Five telescopes on an exoskeleton are locked by hand with a hex key, and each needs a seat for its screws. The telescope's outer tube is at least 35 mm wide, with corners of 1.5 mm radius that leave at least 32 mm flat, and has walls of 2.5 mm, too thin for threads. Measured from its mouth, the wall has a 6.6 mm hole 13 mm up and 8.5 mm left of the middle, and two 4.5 mm holes 8 and 18 mm up and 8.5 mm right. An M6 screw passes the first into a bar 12.6 mm thick and draws it to the wall. The tips of two M4 screws must reach 2 mm inside the wall, where a groove in the bar ends its travel. A 7 mm cable is clipped beside the tube on either side, about 30 mm up. The worst pull along the telescope is 900 N. 100 a year.

The block adds the thickness that the wall lacks, so it is milled from 6061 and bonded on. It is 32 mm wide and 48 mm long. About 1480 mm² of bond see 900 / 1480 = 0.6 MPa even if the whole pull passes through it.

It is 14 mm high. All three screw heads sink 6.5 mm, which puts their seats 7.5 mm above the tube. An M6 × 20 then reaches 20 − 7.5 − 2.5 = 10 mm past the wall, inside the 12.6 mm bar. An M4 × 12 reaches 2 mm past it, into the groove. The M4 holes are threaded through those 7.5 mm. The M6 hole is clear, so the screw pulls on the bar.

Each side has an M4 thread 30 mm up for the cable clip, so one block serves left and right. Beyond 24 mm the top slopes down to 3 mm at the far end. The profile and side threads are cut first, the screw holes from above.

The model, in OpenSCAD:

```openscad
// Lock block.

$fn = 96;
eps = 0.01;

// [thread size, value]
PITCH = [[3, 0.5], [4, 0.7], [5, 0.8], [6, 1.0], [8, 1.25], [10, 1.5], [12, 1.75]];
CORE = [[3, 2.5], [4, 3.3], [5, 4.2], [6, 5.0], [8, 6.8], [10, 8.5], [12, 10.2]];
CLEAR = [[3, 3.4], [4, 4.5], [5, 5.5], [6, 6.6], [8, 9.0]];
HEAD_ROOM = [[3, 6.5], [4, 7.5], [5, 9.5], [6, 11.0], [8, 14.5]];
LOCK_AT = [-8.5, 13];
STOP_X = 8.5;
STOP_Y = [8, 18];
LATCH_W = 32;
LATCH_H = 14;
LATCH_SPAN = [2, 24, 50];
LATCH_TIP = 3;
LATCH_SINK = 6.5;
LATCH_CLIP_AT = [30, 5.5];

// A hole going down from z = 0.
module drill(d, depth) {
    translate([0, 0, -depth])
        cylinder(d = d, h = depth + eps);
}

// A blind thread, with the tap drill's lead under it.
module tap(d, depth) {
    drill(d, depth);
    drill(lookup(d, CORE), depth + 2 * lookup(d, PITCH));
}

module counterbore(d, sink, depth) {
    drill(lookup(d, CLEAR), depth);
    drill(lookup(d, HEAD_ROOM), sink);
}

module latch_clip(side) {
    translate([side * LATCH_W / 2, LATCH_CLIP_AT[0], LATCH_CLIP_AT[1]])
        rotate([0, side * 90, 0])
            children();
}

module latch() {
    start = LATCH_SPAN[0];
    ridge = LATCH_SPAN[1];
    end = LATCH_SPAN[2];

    difference() {
        rotate([90, 0, 90])
            linear_extrude(height = LATCH_W, center = true)
                polygon([
                    [start, 0],
                    [end, 0],
                    [end, LATCH_TIP],
                    [ridge, LATCH_H],
                    [start, LATCH_H]
                ]);

        translate([LOCK_AT[0], LOCK_AT[1], LATCH_H])
            counterbore(6, LATCH_SINK, LATCH_H + eps);

        for (y = STOP_Y)
            translate([STOP_X, y, LATCH_H]) {
                drill(4, LATCH_H + eps);
                drill(lookup(4, HEAD_ROOM), LATCH_SINK);
            }

        for (s = [1, -1])
            latch_clip(s) tap(4, 8);
    }
}

latch();
```
